- Right side of the hold of a small rover model. It joins floor, roof, back and tail, and carries the trim on that side.
- Datum: lower front corner; first figure rearwards, second up, in mm. All neighbours are 3 mm sheet.
- Floor under the line at height 0, to 31.2 back: edge notches 3.0 wide at 6.9 and 23.8.
- Tail plate at 45° from (31.2, 0) to (46.7, 15.5): notches 3.0 and 3.8 wide, 6.3 and 16.5 down from its top.
- Back plate behind 46.7: notch 3.0 high at 21.5.
- Roof above 27.5: notches 3.0 wide at 10.3 and 3.8 wide at 37.2.
- Trim is held by pegs of 3.1 × 3.0 through the wall: mast (3.9, 7.8) and (3.9, 15.8); side box (17.2, 12.5); panel brackets (17.1, 23.5) and (28.5, 23.5).
- A hand may press the roof's edge with 25 N.
- Outside, it should read as a vented equipment bay.
- Assembled without glue or tools, used in dry rooms; 20,000 a year.

Four plates meet this wall at set places, so its outline follows their faces and the freedom lies in joints and vents. It is laser-cut from 3 mm birch plywood.

Seven tabs enter the notches. Each is 0.1 mm wider than its notch and 3 mm long, so it ends flush. A slit almost to the root lets it give, and 0.7 mm tip radii lead it in. The trim pegs get square 3 × 3 mm holes.

The vents are a six-cell grille and five louvres behind and above it. Most openings are 2.35 mm high, wide enough for the laser. One long slot is only 1.4 mm high, so it is routed and its corners keep a 0.5 mm radius. The roof's rear notch sits above the top louvre, where a bar 3.75 mm high carries it. Panel seams are scored 0.3 mm deep on the outer face and don't cut the wall through.

The model, in FreeCAD:

```python
"""Right wall, outer face up. Its lower front corner, the brief's datum, lies at x = 7.2, y = 22; rearwards is -x and up is +y."""

from math import cos, radians, sin

import FreeCAD as App
import Part
from FreeCAD import Vector

T = 3.0  # sanded three-ply, gauged for each batch
KERF = 0.15  # a slit is one pass of the beam; measured for each batch, because it sets every press fit
GRIP = 0.1  # a tab is this much wider than its notch or hole
PLAY = 0.2
TAB, WIDE_TAB, TIP_R = 3.0, 3.8, 0.7
PANE = 2.35  # panes and louvres that are nearly this wide are opened to it
CUTTER = 1.0  # narrower vents are routed in the board, with round corners
SCORE = 0.3  # the closed slits that mark panel seams are scored this deep on the outer face
SIDES = (1, -1)  # left, right
WHEEL_R = 11.4
AXLE_Z = WHEEL_R
BEAM_Z = AXLE_Z - T / 2
SPACER_Z = BEAM_Z + T + PLAY / 2
CHASSIS_Z = SPACER_Z + T
FLOOR_Z = CHASSIS_Z + T
SILL_Z = FLOOR_Z + T
EAVE_Z = SILL_Z + 27.5
WALL_FRONT, WALL_BACK, KNEE_Z = -7.2, 39.5, 37.5
FLOOR_BACK = WALL_BACK - (KNEE_Z - SILL_Z)  # the tail slopes at 45 degrees
SILL_TABS = [(-0.3, TAB), (16.6, TAB)]
EAVE_TABS = [(3.1, TAB), (30.0, WIDE_TAB)]
TAIL_TABS = [(6.3, TAB), (16.5, WIDE_TAB)]  # down the slope from the knee
BACK_TAB_Z = 43.5
GRILLE_Y, GRILLE_Z, GRILLE_PITCH, GRILLE_ROW, GRILLE_BAR = 10.0, 27.9, 5.2, 3.05, 0.9
LOUVRE_FRONT, LOUVRE_BACK, LOUVRE_Z, LOUVRE_BAR = 20.8, 36.1, 32.8, 1.0
PORT, PORT_D, PORT_RING = (-1.6, 44.6), 3.2, 2.8
BOX_Z = 34.5
PANEL_Y = 15.6
BRACKET_PITCH = 11.4
BRACKET_Z = 45.5
MAST_Y, MAST_TABS = -3.3, (29.8, 37.8)


def polar(radius, angle):
    return Vector(radius * cos(radians(angle)), radius * sin(radians(angle)), 0)


def placed(x, y, angle=0):
    return App.Placement(Vector(x, y, 0), App.Rotation(Vector(0, 0, 1), angle))


def uprights(solid):
    """The edges that run through the thickness of the board."""
    return [e for e in solid.Edges if abs(e.CenterOfMass.z - T / 2) < 0.01]


def tab(width=TAB, length=T, split=T - KERF):
    """A tab that rises along +y from the origin: rounded tips lead it in, and a slit lets it give."""
    shape = Part.makeBox(width + GRIP, length, T, Vector(-(width + GRIP) / 2, 0, 0))
    shape = shape.makeFillet(TIP_R, [e for e in uprights(shape) if e.CenterOfMass.y > length / 2])
    return shape.cut(line((0, length - split), (0, length + 1), depth=T))


def beam_cut(curves, depth):
    """Cuts a closed profile from the outer face down."""
    face = Part.Face(Part.Wire([c.toShape() for c in curves]))
    face.translate(Vector(0, 0, T - depth))
    return face.extrude(Vector(0, 0, depth))


def line(*points, depth=SCORE):
    """The track of the beam, one kerf wide."""
    track = []
    for a, b in zip(points, points[1:]):
        a, b = Vector(*a), Vector(*b)
        along = (b - a).normalize() * (KERF / 2)
        side = Vector(-along.y, along.x, 0)
        track.append(beam_cut([
            Part.LineSegment(a - side, b - side),
            Part.Arc(b - side, b + along, b + side),
            Part.LineSegment(b + side, a + side),
            Part.Arc(a + side, a - along, a - side),
        ], depth))
    return track


def arc(centre, radius, start, middle, end):
    inner, outer = radius - KERF / 2, radius + KERF / 2
    start_tip = centre + polar(radius, start) + polar(KERF / 2, start - 90)
    end_tip = centre + polar(radius, end) + polar(KERF / 2, end + 90)
    return beam_cut([
        Part.Arc(*[centre + polar(outer, a) for a in (start, middle, end)]),
        Part.Arc(centre + polar(outer, end), end_tip, centre + polar(inner, end)),
        Part.Arc(*[centre + polar(inner, a) for a in (end, middle, start)]),
        Part.Arc(centre + polar(inner, start), start_tip, centre + polar(outer, start)),
    ], SCORE)


def outline(*points):
    """A polygon, whichever way round its corners are listed."""
    corners = [Vector(*p) for p in points]
    return Part.Face(Part.makePolygon(corners + corners[:1])).extrude(Vector(0, 0, T))


def routed(*points):
    """A window whose corners keep the cutter's radius."""
    shape = outline(*points)
    return shape.makeFillet(CUTTER / 2, uprights(shape))


def mortises(*places):
    return [Part.makeBox(T, T, T, Vector(x - T / 2, y - T / 2, 0)) for x, y in places]


def grille(x, y, pitch):
    width = pitch - GRILLE_BAR
    return [
        Part.makeBox(width, PANE, T, Vector(x + i * pitch - width / 2, y + j * GRILLE_ROW - PANE / 2, 0))
        for i in (-1, 0, 1)
        for j in (-0.5, 0.5)
    ]


def grille_frame(x, y, pitch):
    half = (3 * pitch - GRILLE_BAR) / 2
    frame = line((x - half, y - 3.6), (x + half, y - 3.6))
    for side in SIDES:
        frame += line((x + side * (half + 1.2), y - 2.4), (x + side * (half + 1.2), y + 2.4))
    return frame


def wall():
    """A side wall, outer face up as on the left."""
    tail = placed(WALL_BACK, KNEE_Z, -135)
    rake = LOUVRE_BACK - 39.3  # y less z along the slanted ends of the louvres
    seam_y = -0.9

    board = outline((WALL_FRONT, SILL_Z), (FLOOR_BACK, SILL_Z), (WALL_BACK, KNEE_Z), (WALL_BACK, EAVE_Z), (WALL_FRONT, EAVE_Z))
    tabs = [(placed(y, SILL_Z, 180), width) for y, width in SILL_TABS]
    tabs += [(placed(y, EAVE_Z), width) for y, width in EAVE_TABS]
    tabs += [(tail * placed(down, 0), width) for down, width in TAIL_TABS]
    tabs.append((placed(WALL_BACK, BACK_TAB_Z, -90), TAB))
    board = board.multiFuse([tab(width).transformed(place.toMatrix()) for place, width in tabs]).removeSplitter()

    # Five louvres; the lower three follow the tail
    openings = [
        outline((24.3, 43.4), (LOUVRE_BACK, 43.4), (LOUVRE_BACK, 44.0), (34.7, 43.4 + PANE), (24.3, 43.4 + PANE)),
        routed((6.2, 40.6), (LOUVRE_BACK, 40.6), (LOUVRE_BACK, 42.0), (6.2, 42.0)),
    ]
    for z in (LOUVRE_Z + LOUVRE_BAR + k * (PANE + LOUVRE_BAR) for k in range(2)):
        openings.append(outline((LOUVRE_FRONT, z), (z + rake, z), (z + PANE + rake, z + PANE), (LOUVRE_FRONT, z + PANE)))
    pane = outline((LOUVRE_FRONT, LOUVRE_FRONT - rake), (LOUVRE_Z + rake, LOUVRE_Z), (LOUVRE_FRONT, LOUVRE_Z))
    openings.append(pane.makeFillet(3.0, [min(uprights(pane), key=lambda e: e.CenterOfMass.y)]))
    openings += grille(GRILLE_Y, GRILLE_Z, GRILLE_PITCH)
    openings.append(Part.makeCylinder(PORT_D / 2, T, Vector(*PORT)))
    openings += mortises((GRILLE_Y, BOX_Z), *[(PANEL_Y + side * BRACKET_PITCH / 2, BRACKET_Z) for side in SIDES])
    openings += mortises(*[(MAST_Y, z) for z in MAST_TABS])
    board = board.cut(openings)

    scores = grille_frame(GRILLE_Y, GRILLE_Z, GRILLE_PITCH)
    for angles in ((-25, 45, 115), (155, 225, 295)):
        scores.append(arc(Vector(*PORT), PORT_RING, *angles))
    scores += line((3.8, 46.4), (3.8, 42.7), (3.0, 41.8), (1.5, 41.3), (-0.3, 39.9))
    for z in MAST_TABS:
        scores += line((seam_y, z - 1.4), (seam_y, z + 1.4))
    return board.cut(scores).removeSplitter()


result = wall().mirror(Vector(0, 0, 0), Vector(1, 0, 0))
Part.show(result)
```
